The handle of a small toggle clamp is a pair of plates, and it turns on two identical pins, one at the base and one at the link. Design that pin. Distances are along its axis from its middle.

- The handle plates are 3 mm thick, with inner faces at 6.4 mm either way and reamed 5 mm holes. They stay on the pin for life and must sit tight on it without squeezing what lies between them.
- Between them the pin turns in a hardened bush, 12.2 mm long, with a 5.98 mm bore. The clamp locks only 0.5 mm past centre, so play must stay under 0.05 mm when new.
- At the link, a disc spring fills the 0.6 mm left beside the bush. It is squeezed by only 0.25 mm, and the pin may alter that by 0.02 mm at most.
- The bush pulls against the two plates with 5,700 N, shared equally.
- 250,000 strokes, greased, with occasional oil; coolant mist.
- 40,000 pieces a year.

If the plates were simply riveted up against the bush, the joint would bind or the spring's squeeze would be left to chance. This pin therefore has shoulders 12.8 mm apart, and each plate is clamped against one of them. The shoulders are ground to ±0.02 mm, since that length sets the spring.

The journal is 5.94 mm, which leaves 0.04 mm of play in the bush. A 5 mm tenon passes through each plate and carries 2,850 N over 19.6 mm², or 145 MPa in shear. The hollow in each end stops level with the plate's outer face, so the tenon is solid where it carries that load. Beyond the plate, a 0.55 mm wall is rolled over into a head 7.8 mm across and 2 mm high.

Stainless 420 can be hardened, and it needs no plating on a close-fitting journal in coolant mist. The pin is cold formed, then the journal is induction hardened and ground. The ends stay soft for rolling.

The part in build123d (millimetres):

```python
"""Long rivet."""

from build123d import *

T = 3
ARM_PLAY, HANDLE_PLAY = 0.15, 0.25  # a side, kept by the rivets' shoulders; more than strip and shoulders scatter
ARM_IN = T + ARM_PLAY
ARM_OUT = ARM_IN + T
HANDLE_IN = ARM_OUT + HANDLE_PLAY
BUSH_BORE = 6
JOURNAL_D = BUSH_BORE - 0.06  # greased; the bore closes by 0.02 when the bush is pressed in
TENON_D, ROOT_R = 5, 0.1  # setting swells the tenon tight in its reamed hole
HEAD_D, HEAD_H, CURL_WALL, CURL_LIP = 7.8, 2, 0.55, 0.4  # the tenon's hollow end, rolled over onto the plate; it thins toward its lip
CURL_R, CURL_FOOT_R, CURL_IN_R = 0.9, 0.7, 0.4
RECESS_D, RECESS_R = TENON_D - 2 * CURL_WALL, 0.5  # its floor lies as deep as the plate's face


def rounded(corners):
    """The face inside corners (x, y, radius)."""
    with BuildSketch() as sketch:
        with BuildLine():
            FilletPolyline([c[:2] for c in corners], radius=[c[2] for c in corners], close=True)
        make_face()
    return sketch.sketch


def both_ends(corners):
    """Half the section of a pin whose two ends are alike."""
    return rounded([*[(r, -z, edge) for r, z, edge in reversed(corners)], *corners])


def make_pin(shoulder, end):
    with BuildPart() as pin:
        with BuildSketch(Plane.XZ):
            add(both_ends([(JOURNAL_D / 2, shoulder, 0), (TENON_D / 2, shoulder, ROOT_R), *end]))
        revolve(axis=Axis.Z)
    return pin.part


shoulder = HANDLE_IN

face, top, rim, lip = shoulder + T, shoulder + T + HEAD_H, HEAD_D / 2, TENON_D / 2 + CURL_LIP
inside = [(TENON_D / 2, top - CURL_WALL, CURL_IN_R), (rim - CURL_LIP, top - CURL_WALL, CURL_IN_R),
          (rim - CURL_LIP, face + CURL_LIP, CURL_IN_R), (lip, face + CURL_LIP, 0)]
outside = [(lip, face, 0), (rim, face, CURL_FOOT_R), (rim, top, CURL_R), (RECESS_D / 2, top, CURL_R)]

result = make_pin(shoulder, [*inside, *outside, (RECESS_D / 2, face, RECESS_R), (0, face, 0)])
```
